Design the foot of a light sensor post beside a carton conveyor.
- The post is a 30 × 30 mm aluminium profile, 727 mm tall, with an M8 thread in the centre of its end.
- Beneath is a level steel tube, 50 mm wide, its edges rounded to 8 mm, with two M6 threads 64 mm apart along it; the post stands midway between them.
- The foot must lie flat on the tube.
- At the top an arm reaches across the conveyor; its weight puts about 4 N m on the foot, across the tube.
- The M6 screws must be reachable with a socket once the post is fitted.
- Splashes and wiping down. 40 a year.

The post is screwed on from below, so the M8 head would stop the foot lying flat. A countersink on the underside hides it. That sets the thickness: an M8 countersunk head is about 5 mm deep, and an 8 mm plate keeps solid metal above it.

The plate is 90 × 40 mm. Forty millimetres stays within the 50 mm tube and covers the 34 mm that is flat between its rounded edges. The 4 N m presses on that flat, 17 mm from the screws' line, and pulls the two M6 screws with about 235 N together, which is little for them. The two 6.6 mm holes, 64 mm apart, lie 17 mm from the post's faces, enough for a socket on an M6 head, and 13 mm from the plate's ends.

Stainless 304 needs no paint, which would chip under the screws. The outline and holes are laser cut, with 6 mm corners; only the countersink is a second operation.

The part in FreeCAD (millimetres):

```python
"""Gallows foot, drawn upside down: the countersunk face at z = 8 lies on the tube, and the post stands on the face at z = 0."""

import FreeCAD as App
import Part
from FreeCAD import Vector

CLEAR = {4: 4.5, 5: 5.5, 6: 6.6, 8: 9, 10: 11, 12: 13.5, 14: 15.5, 16: 17.5}
POST_FOOT_T = 8
POST_FOOT_BOLTS = 64
ORIGIN = [(0, 0)]


def row(count, pitch, mid=0):
    return [mid + (k - (count - 1) / 2) * pitch for k in range(count)]


def oblong(w, h, r, a, b):
    box = Part.makeBox(w, h, b - a, Vector(-w / 2, -h / 2, a))
    corners = [e for e in box.Edges if e.BoundBox.ZLength > (b - a) / 2]
    return box.makeFillet(r, corners)


def holes(shape, d, at, a, b):
    for x, y in at:
        shape = shape.cut(Part.makeCylinder(d / 2, b - a, Vector(x, y, a)))
    return shape


def countersunk(shape, d, at, top):
    """Holes for ISO 10642 screws, down from a level face."""
    shape = holes(shape, CLEAR[d], at, 0, top)
    r = 1.12 * d + 0.3
    for x, y in at:
        shape = shape.cut(Part.makeCone(0, r, r, Vector(x, y, top - r)))
    return shape


centre_screw = 8

p = oblong(90, 40, 6, 0, POST_FOOT_T)
p = holes(p, CLEAR[6], [(x, 0) for x in row(2, POST_FOOT_BOLTS)], 0, POST_FOOT_T)
if centre_screw:
    p = countersunk(p, centre_screw, ORIGIN, POST_FOOT_T)

result = p
Part.show(result)
```
